Lever for the ram side of a clamshell shell. Four of these stand in a row on one tube and share one long pin. The cylinder's eye sits between the middle two, and a link bar sits in each outer gap.

Coordinates from the shell's hinge axis, x outward, z up: tube 120 mm in diameter at (81, -140); pin 49.92 mm at (56, 90). A boring bar has to run along the hinge axis, and later nuts with washers 72 mm across go through on it. An 8 mm dowel, 33 mm from the pin's centre, stops the pin turning.

The ram pushes the pin outward, up to 102 kN on each middle lug, at the end of every bite. Think fatigue. Weld throat on the tube is 8 mm, both sides. That's 240 lugs a year, and I'd like one shape for all four.

The straight path from pin to tube runs right beside the hinge axis, so the lug needs a hole there: 75 mm, which passes the 72 mm washers. An outward push stretches the inner side of the lug. I therefore carry the outline round the hinge axis at 80 mm radius, which leaves 42 mm of plate on that side of the hole.

The material is 20 mm S355, laser cut. The pin seat is bored in line through all four after welding, and bears 102,000/(50 × 18) = 113 MPa. It has 25 mm of plate round it. The dowel hole sits on its inner side, away from the pin's pressure, and is used in one lug of the four.

Round the tube there is a 13 mm land for the fillets. The cut edges see an estimated 230 MPa at stall, which is the figure to check with strain gauges.

The part in CadQuery (millimetres):

```python
"""Upper lug, drawn flat: origin on the hinge axis, X outward, Y for the brief's z, thickness along Z from 0."""

from math import acos, atan2, cos, degrees, dist, radians, sin
import cadquery as cq


def around(r, angle, centre=(0, 0)):
    return centre[0] + r * cos(radians(angle)), centre[1] + r * sin(radians(angle))


RAM_PIN = (56, 90)
PIN_BORE = 50
DOWEL_D = 8
DOWEL_R = 33
DOWEL_SEAT_D = DOWEL_D - 0.03
DOWEL_SIDE = 180  # on the unloaded side of the lug's bore
LEAD = 1  # lead-in chamfer
PLAY = 0.4  # least play in a cut hole before welding: bosses and hubs are turned, tubes drawn with all their tolerance on the minus side
WELD_LAND = 13  # room on tube and plate for a fillet with a throat of 8
TORQUE = (81, -140)
TORQUE_D = 120
RING_R = (TORQUE_D + PLAY) / 2 + WELD_LAND  # of arms and lugs, round the torque tube
LUG_T = 20
LUG_NOSE_R = 50
ACCESS_D = 75
LUG_BACK_R = 80  # of the upper lugs, round the hinge axis, on the side that the ram stretches


def outline(*rounds):
    """A closed wire of arcs and their tangents, anticlockwise round circles (x, y, r)."""
    pairs = list(zip(rounds, rounds[1:] + rounds[:1]))
    normals = [degrees(atan2(b[1] - a[1], b[0] - a[0]) - acos((a[2] - b[2]) / dist(a[:2], b[:2]))) for a, b in pairs]
    wire = cq.Workplane("XY").moveTo(*around(rounds[0][2], normals[-1], rounds[0]))
    for (a, b), before, after in zip(pairs, normals[-1:] + normals, normals):
        sweep = (after - before) % 360
        wire = wire.threePointArc(around(a[2], before + sweep / 2, a), around(a[2], after, a))
        wire = wire.lineTo(*around(b[2], after, b))
    return wire.close()


lever = (
    outline((*TORQUE, RING_R), (*RAM_PIN, LUG_NOSE_R), (0, 0, LUG_BACK_R))
    .pushPoints([TORQUE])
    .circle((TORQUE_D + PLAY) / 2)
    .pushPoints([(0, 0)])
    .circle(ACCESS_D / 2)
    .pushPoints([RAM_PIN])
    .circle(PIN_BORE / 2)
    .pushPoints([around(DOWEL_R, DOWEL_SIDE, RAM_PIN)])
    .circle(DOWEL_SEAT_D / 2)
    .extrude(LUG_T)
)

result = (
    lever.edges("%CIRCLE")
    .filter(lambda edge: abs(2 * edge.radius() - PIN_BORE) < 0.01)
    .chamfer(LEAD)
)
```
